- Wheel rim for a 2.2 kg robot car with a 3 kg load; the same at driven and free wheels.
- Datum: end face of the hub's hexagon, which is also the middle plane of the tyre.
- Hexagon: 12 mm across flats, corners turned to 13.5 mm, end tapered to 10.2 mm over the last 1.2 mm. It reaches 6 mm inboard.
- Fixing: an M4 screw with an 8 mm head, or an M4 lock nut on an axle that ends 9 mm outboard.
- Tyre: 65 x 26 mm, glued on. Its beads fit a 48.6 mm seat and are 22.4 mm apart over their outer faces.
- A 14 mm steering part comes to within 10 mm of the datum on the inboard side.
- Loads: 13 N steady, 40 N in bumps, 0.45 N m of torque. Walls and door frames get hit.
- 6,000 a year.

Six thousand a year, with a tyre well and a hexagon socket, point to one moulding. ABS takes knocks and the tyre's glue.

The seat is 48.6 mm across, with a wall of 1.5 to 1.8 mm. Lips 1.3 mm thick hold the beads, and the well between them needs two slides. Ten dished spokes, about 2.4 mm wide, join rim and hub. The mould parts along their backs, so both sides draw freely. The spokes end 1 mm below the lip, and nut and axle stay inside it too.

The socket is 5 mm deep and 12.15 mm across flats, for 0.15 mm of play. Its corners and floor edge are rounded by 0.9 mm against cracking; the hexagon's turned corners and taper clear those radii. The hub is 17.2 mm across, which leaves about 1.5 mm at the corners. It ends 5 mm short of the steering part. A 2.5 mm web takes the clamping.

CAD program (build123d, mm):

```python
"""Rim."""

from build123d import *

CLEAR = {2: 2.2, 2.5: 2.7, 3: 3.2, 4: 4.2}  # close clearance holes
DRAFT = 1
RIM_W, RIM_LIP_R, RIM_SEAT_R, RIM_BORE_R, RIM_LIP = 25, 25.5, 24.3, 22.5, 1.3
HUB_R, HUB_WEB, HUB_SOCKET = 8.6, 2.5, 5
WHEEL_HEX = 12
HEX_PLAY, HEX_SOCKET_R = 0.15, 0.9  # the socket's corners are rounded with half the hub's wall
SPOKES, SPOKE_W = 10, 2.4
SPOKE_FRONT = [(5.8, 4), (14, 9.2), (23, 11.5)]  # radius, height
HUB_WAIST, RIM_WAIST = -2, 6  # heights at which the spokes' backs meet hub and rim


def hexagon(across_flats):
    with BuildSketch() as outline:
        RegularPolygon(across_flats / 2, 6, major_radius=False)
    return outline.sketch


half, slope = RIM_W / 2, (RIM_WAIST - HUB_WAIST) / (RIM_BORE_R - HUB_R)
back = [(r, HUB_WAIST + slope * (r - HUB_R)) for r in (HUB_R - 0.5, SPOKE_FRONT[-1][0])]
with BuildPart() as spoke:
    with BuildSketch(Plane.XY.offset(-HUB_SOCKET)):
        Rectangle(RIM_LIP_R, SPOKE_W + 0.3, align=(Align.MIN, Align.CENTER))
    extrude(amount=half + HUB_SOCKET, taper=DRAFT)
    with BuildSketch(Plane.XZ.rotated((0, 0, -90))):
        with BuildLine():
            ThreePointArc(*SPOKE_FRONT)
            Polyline(SPOKE_FRONT[0], (SPOKE_FRONT[0][0] - 0.2, 1), *back, SPOKE_FRONT[-1])
        make_face()
    revolve(axis=Axis.Z, mode=Mode.INTERSECT)
with BuildPart() as socket:
    extrude(hexagon(WHEEL_HEX + HEX_PLAY), -HUB_SOCKET, taper=-DRAFT / 2)
    fillet(socket.edges() - socket.edges().group_by(Axis.Z)[0], HEX_SOCKET_R)
with BuildPart() as rim:
    with BuildSketch(Plane.XZ.rotated((0, 0, 180 / SPOKES))):
        Polygon((RIM_BORE_R + 0.3, -half), (RIM_LIP_R, -half), (RIM_LIP_R, RIM_LIP - half), (RIM_SEAT_R, RIM_LIP - half),
                (RIM_SEAT_R, half - RIM_LIP), (RIM_LIP_R, half - RIM_LIP), (RIM_LIP_R, half), (RIM_BORE_R + 0.3, half),
                (RIM_BORE_R, RIM_WAIST), align=None)
        Polygon((0, -HUB_SOCKET), (HUB_R - 0.2, -HUB_SOCKET), (HUB_R, HUB_WAIST), (HUB_R - 0.2, 0),
                (HUB_R - 1.6, HUB_WEB), (0, HUB_WEB), align=None)
    revolve(axis=Axis.Z)
    with PolarLocations(0, SPOKES):
        add(spoke.part)
    add(socket.part, mode=Mode.SUBTRACT)
    Hole(CLEAR[4] / 2)

result = rim.part
```
